Each motor of a folding quadcopter sits on one of these. Datum: pivot axis, x towards the motor, mm.
- It turns on a 6.9 journal between two plates. Springs press them on the arm, so its own thickness, 6 mm, sets the gap.
- Motor axis at x 127; M3 screws on a 19 circle, at 45° to x.
- Lock screw, 3.0 plain shank, at (-25.6, -4.8).
- Open, it stops against a 6 mm round spacer at (-16.5, -10.6).
- A 12 mm wide foot is glued underneath, x 80 to 108.
- Left and right corners need opposite hands; one part number is wanted.
- Thrust is 20 N upward at the motor, which should lift no more than 2 mm.
- At most 25 g each.
- Outdoors; 4,000 a year; our router can't cut carbon fibre.

One flat outline, turned over for the other hand, covers all four corners, so both faces get the same 0.3 mm chamfer. It is routed from 6 mm phenolic laminate and weighs about 22 g. Aluminium would weigh 44 g.

The shank is 13 mm wide, and the 20 mm boss leaves the same 13 mm beside its 7 mm hole. Stress there is 20 x 127 / (13 x 6² / 6) = 33 MPa. Stiffness falls short: at about 9 GPa the motor lifts 6.5 mm, not 2 mm. The same outline in carbon sheet of 50 GPa would lift 1.2 mm, so the arm shouldn't fly until it is cut in that elsewhere.

Behind the pivot, a flat 7.6 mm off the axis meets the spacer. The tail then widens to 9.6 mm, with 3.2 mm of wall each side of the lock hole. The motor paddle has 4 mm screw holes, a 6.8 mm centre hole and a short slot near the tip.

The model, in CadQuery:

```python
"""Arm. One outline for all four; the front left and rear right arms are turned over."""

import math
import cadquery as cq

ARM_T = 6
PIVOT = (34.5, 44)  # this, LOCK and INNER_POST are places on the frame, from its centre; the arm itself is drawn from the pivot axis
LOCK = (12.5, 30)
ARM_REACH = 127  # pivot to motor axis
ARM_OPEN = 47  # degrees from the frame's long axis
INNER_POST = (15.25, 40.5)
LEAD_IN = 0.3  # chamfer round both faces of arms and plates, which leads the tails into the sandwich, and at the mouth of each fit
LOCK_HOLE = 3.2  # close on the thumb screw's plain shank
PIVOT_HOLE = 7
SHANK_W = 13
BOSS_R = 10
BOSS_FLAT, BOSS_END = 3.5, 9.5
TAIL_L, TAIL_W = 38.5, 9.6  # the lock hole lies in the middle of its width
TAIL_ROOT = 18.5
TAIL_STEP = 3  # length along the arm of the slope from the tail's inner edge to the face that meets the stop spacer
TAIL_SLANT = (6.5, 5)
PADDLE = [(-19, SHANK_W / 2, 14), (-10, 12.8, 4), (-6, 12.8, 3), (-3, 11, 3), (3, 11, 3), (6, 12.8, 3), (9.5, 12.5, 4), (27.3, 3.1, 4.8)]  # from the motor axis
MOTOR_CIRCLE = 19  # four M3 on a 19 mm circle, as on 28xx and 31xx motors
MOTOR_HOLE = 4
MOTOR_CENTRE = 6.8
TIP_SLOT_AT, TIP_SLOT = 15.5, (8, 6.5)
SPACER_D = 6


def across_y(corners):
    return [(x, -y, r) for x, y, r in reversed(corners)]


def on_arm(place):
    """Where a place of the rear right quarter lies along and across its open arm; inward is -y."""
    dx, dy, a = place[0] - PIVOT[0], place[1] - PIVOT[1], math.radians(ARM_OPEN)
    return dx * math.sin(a) + dy * math.cos(a), dx * math.cos(a) - dy * math.sin(a)


ARM_LOCK = on_arm(LOCK)
TAIL_BACK, TAIL_FACE = ARM_LOCK[1] + TAIL_W / 2, ARM_LOCK[1] - TAIL_W / 2  # the edges that face outward and inward when folded
ARM_STOP = (on_arm(INNER_POST)[0], on_arm(INNER_POST)[1] + SPACER_D / 2)  # where the tail meets the stop spacer
ARM_ROOT = [(BOSS_END, SHANK_W / 2, 2), (BOSS_FLAT, BOSS_R, 6), (-BOSS_FLAT, BOSS_R, 8), (-TAIL_ROOT, TAIL_BACK, 4),
            (TAIL_SLANT[0] - TAIL_L, TAIL_BACK, 2), (-TAIL_L, TAIL_BACK - TAIL_SLANT[1], 2), (-TAIL_L, TAIL_FACE, 2.5),
            (-TAIL_ROOT - TAIL_STEP, TAIL_FACE, 2), (-TAIL_ROOT, ARM_STOP[1], 3), (-BOSS_END, ARM_STOP[1], 3),
            (-BOSS_FLAT, -BOSS_R, 6), (BOSS_FLAT, -BOSS_R, 6), (BOSS_END, -SHANK_W / 2, 2)]


def outline(corners):
    """A sketch through corners (x, y, radius)."""
    points = [c[:2] for c in corners]
    face = cq.Sketch().polygon([*points, points[0]])
    for x, y, radius in corners:
        if radius:
            face = face.reset().vertices(cq.selectors.NearestToPointSelector((x, y, 0))).fillet(radius)
    return face.reset()


paddle = [(ARM_REACH + x, y, r) for x, y, r in PADDLE]
profile = (
    outline([*ARM_ROOT, *across_y(paddle[::-1]), *paddle[::-1]])
    .push([(ARM_REACH + TIP_SLOT_AT, 0)])
    .slot(TIP_SLOT[0] - TIP_SLOT[1], TIP_SLOT[1], mode="s")
    .reset()
    .push([(0, 0)])
    .circle(PIVOT_HOLE / 2, mode="s")
    .reset()
    .push([ARM_LOCK])
    .circle(LOCK_HOLE / 2, mode="s")
    .reset()
)
arm = cq.Workplane("XY").placeSketch(profile).extrude(ARM_T)
arm = arm.faces("|Z").edges().chamfer(LEAD_IN)

motor_holes = (
    cq.Workplane("XY", origin=(ARM_REACH, 0, 0))
    .circle(MOTOR_CENTRE / 2)
    .polarArray(MOTOR_CIRCLE / 2, 45, 360, 4)
    .circle(MOTOR_HOLE / 2)
    .extrude(ARM_T)
)

result = arm.cut(motor_holes)
```
